Hair creeps along a vacuum robot's brush roller and winds up in its bearings. This piece has to stop it, one at each end of the roller and the same at both, so 1,000,000 a year. It is fixed to the roller's end flange, 26 mm across, which turns at 1,200 rpm 2 mm from a fixed wall. At the driven end a 7 mm square, 9.4 mm over its corners, passes through the middle. Behind it is a shoulder of 9.85 mm, and the wall there has a round insert 17 mm across. At the other end a 3 mm pin passes through to a bearing 7 mm across, in a block 14 mm square with rounded corners. The roller can shift a little along its axis. It must add hardly any drag.

Felt catches hair in its nap and does no harm if it rubs, so it can run closer to the wall than a hard disc.

A thickness of 1.5 mm leaves 0.5 mm to the wall. In normal running there is no drag, and when the roller shifts, the felt touches first and softly.

The bore is 10.2 mm. It clears the square's corners by 0.4 mm all round and also passes over the 9.85 mm shoulder, so that the felt and not the shoulder's edge takes the contact. The outside is 20 mm. That covers the joint round the 17 mm insert at one end and the corners of the 14 mm block at the other, and stays 3 mm inside the flange.

A plain ring is die-cut from sheet and glued on.

CAD program (CadQuery, mm):

```python
"""Felt washer."""

import cadquery as cq

washer = cq.Workplane("XY").circle(20 / 2).circle(10.2 / 2).extrude(1.5)

result = washer
```
